Design the upright beside the sliding doors of a kit greenhouse. It holds a wall pane on one side and borders the doorway on the other. The same part must do for left and right.

Datum: its bolt line, on the wall's inner plane, at the sill's top.
- The door header's underside is 1795 mm up.
- M6 hexagon bolts (10 mm across flats) meet the inner face at 14, 78, 1158 and 1770 mm.
- The 6 mm pane has its edge 7.5 mm from the bolt line and its inner face 20.2 mm out; it needs 1 mm to grow.
- The door leaf slides past with its back 33 mm out. A brush strip, 7 mm wide and 6 mm thick, has to close that gap on the pane's side of the bolt line.
- With the door open, the inner handle stops 9 mm from the bolt line, in the doorway.
- Wind on pane and door: 0.30 N/mm.
- 6,000 a year, outdoors.

The handle leaves only 9 mm on the doorway side, so the section is lopsided. It ends in a plain wall 6.5 mm from the bolt line there, which keeps 2.5 mm clear of the handle, and reaches 20 mm the other way to hold the pane.

It is a 6063-T6 extrusion, 28 mm deep. The leaf's back is then 5 mm from its outer face, so the 6 mm brush is pressed by 1 mm. The outer skin is flat and gives the strip a place to stick.

The groove is 6.5 mm wide and 13.5 mm deep. The bolts slide in a 10.4 mm slot behind 2 mm lips, so there are no holes. With both ends sawn square, the jamb is simply turned end for end to change sides.

Wind bends it with 0.30 x 1795² / 8 = 120 Nm. At a section modulus of about 1210 mm³ that is roughly 100 MPa, against a yield of 170.

CAD program (CadQuery, mm):

```python
"""Jamb. The origin is on the bolt line and the wall's inner plane, at mid-length: 897.5 mm above the sill's top.
x runs toward the pane, y outward."""

import cadquery as cq

BASE_H = 110
HEAD_Z = 1927
BAR_W, BAR_D, WALL, LIP = 40, 28, 1.3, 2
SLOT = 10.4
SLOT_DEEP = 6.5
HOLE = 6.6
GROOVE = 6.5

HALF = BAR_W / 2
SILL_Z = BASE_H + LIP
GLASS_Y = BAR_D - WALL - GROOVE  # inner face of the glazing
SEAT = SLOT / 2 + WALL  # bottom of a glazing groove from the centre line
SLOT_FLOOR = LIP + SLOT_DEEP


def jamb_section():
    """Plain toward the doorway, where the inner handle comes to rest."""
    outline = [
        (-SEAT, 0),
        # bolt slot
        (-HOLE / 2, 0),
        (-HOLE / 2, LIP),
        (-SLOT / 2, LIP),
        (-SLOT / 2, SLOT_FLOOR),
        (SLOT / 2, SLOT_FLOOR),
        (SLOT / 2, LIP),
        (HOLE / 2, LIP),
        (HOLE / 2, 0),
        # inner lip, glazing groove and outer lip
        (HALF, 0),
        (HALF, LIP),
        (SEAT, LIP),
        (SEAT, GLASS_Y - WALL),
        (HALF, GLASS_Y - WALL),
        (HALF, GLASS_Y),
        (SEAT, GLASS_Y),
        (SEAT, BAR_D - WALL),
        (HALF, BAR_D - WALL),
        (HALF, BAR_D),
        (-SEAT, BAR_D),
    ]
    return (
        cq.Workplane("XY")
        .polyline(outline)
        .close()
        # closed chamber behind the bolt slot
        .moveTo(0, (SLOT_FLOOR + BAR_D) / 2)
        .rect(SLOT, BAR_D - SLOT_FLOOR - 2 * WALL)
    )


length = HEAD_Z - HALF - SILL_Z

result = jamb_section().extrude(length / 2, both=True)
```
